- Draws two battery packs out of a pressure vessel together with its end cap, for charging faults or exchange.
- The vessel's bore is 164 mm. Measure x from its mid-length toward the cap, z from its axis.
- Each pack is 175 × 100 × 92 mm and weighs 3.2 kg, with four M4 threads underneath on 130 × 60 mm. They sit at x −107 and 71.
- The cap's inner face is at x 228, with M6 threads 25 mm either side of centre at z −30.
- A steady disc stands against the far end at x −205, on M6 screws 25 mm either side at z 10.
- A 90 × 64 mm circuit board faces the packs from the cap's end, centred at z −4, on 12 mm standoffs.
- Two a year, in dry air.

The packs are stiff boxes, so the tray only has to tie them to the cap and the disc. A strip of 3 mm 5052-H32, 96 mm wide, is laser-cut and folded up at both ends into a long U.

The floor's underside lies 49 mm below the axis, which centres the 92 mm packs in the bore. Their corners then reach √(50² + 46²) = 68 mm from the axis, against 82 mm, and leave room for leads.

I leave out side flanges. The packs are screwed down at points 130 mm apart and stiffen most of the floor themselves. If it sags under 6.4 kg, there's still 17 mm to the tube below its edges.

Both tabs rise to 30 mm above the axis. The one at the cap takes two M6 screws and four pressed standoffs for the board, so the board needs no bracket. The far one takes the disc.

The part in build123d (millimetres):

```python
"""Battery tray."""

from build123d import *

CLEAR = {3: 3.4, 4: 4.5, 5: 5.5, 6: 6.6, 8: 9.0}
SPIGOT = 22
BATTERY = dict(d=200, wall=18, length=500, flange=20, screw=6, screws=6, z=190, cradles=160, seal=164)
TRAY = dict(t=3, r=3, floor=-49, top=30, far=-205, far_top=30, tab=96, cap=[(-25, -30), (25, -30)], disc=[(-25, 10), (25, 10)], guides=[(-62, 0), (62, 0)], guide=(12, 45))
BOARD_INSET = 5
STANDOFF_D = 4.2
BATTERY_BOARD = (90, 64)
BATTERY_BOARD_Z = -4
PACK_X = (-107, 71)
PACK_FEET = (130, 60)
UP = (0, 0, 1)
BOTH = (-1, 1)


def outline(corners, plane=Plane.XY):
    """A polygon with rounded or chamfered corners."""
    points = [c[:2] for c in corners]
    area = sum(a[0] * b[1] - a[1] * b[0] for a, b in zip(points, points[1:] + points[:1]))
    with BuildSketch(plane) as shape:
        Polygon(*points[::1 if area > 0 else -1], align=None)
        for x, y, size in (c for c in corners if len(c) == 3):
            corner = shape.vertices().sort_by_distance((x, y, 0))[0]
            fillet(corner, size) if size > 0 else chamfer(corner, -size)
    return shape.sketch


def corners_of(size, inset=0):
    return [(s * (size[0] / 2 - inset), t * (size[1] / 2 - inset)) for s in BOTH for t in BOTH]


def facing(point, way, x_dir=None):
    """A place whose z points that way: out of a hole, or toward a screw's head."""
    return Location(Plane(point, x_dir=x_dir, z_dir=way))


def on(points, z=0, way=UP):
    return [facing((x, y, z), way, (1, 0, 0)) for x, y in points]


def cap_face(vessel):
    """Where a cap's inner face lies along its vessel."""
    return vessel["length"] / 2 - SPIGOT


TAB_STANDOFFS = [(a, BATTERY_BOARD_Z + b) for a, b in corners_of(BATTERY_BOARD, BOARD_INSET)]
PACK_HOLES = [(x + a, b) for x in PACK_X for a, b in corners_of(PACK_FEET)]


def on_tab(points, x, way):
    return [facing((x, y, z), (way, 0, 0)) for y, z in points]


def folded_tray(tray, near):
    """A floor with a tab folded up at each end: one for the cap, one for the steady disc."""
    t, r, floor, top, far, far_top = (tray[k] for k in ("t", "r", "floor", "top", "far", "far_top"))
    side = [(far, far_top), (far, floor, r + t), (near, floor, r + t), (near, top), (near - t, top), (near - t, floor + t, r), (far + t, floor + t, r), (far + t, far_top)]
    with BuildPart() as sheet:
        extrude(outline(side, Plane.XZ), tray["tab"] / 2, both=True)
        with Locations(on_tab(tray["cap"], near, 1) + on_tab(tray["disc"], far, -1)):
            Hole(CLEAR[6] / 2, t)
    return sheet.part


with BuildPart() as tray:
    add(folded_tray(TRAY, cap_face(BATTERY)))
    with Locations(on(PACK_HOLES)):
        Hole(CLEAR[4] / 2)
    with Locations(on_tab(TAB_STANDOFFS, cap_face(BATTERY), 1)):
        Hole(STANDOFF_D / 2, TRAY["t"])

result = tray.part
```
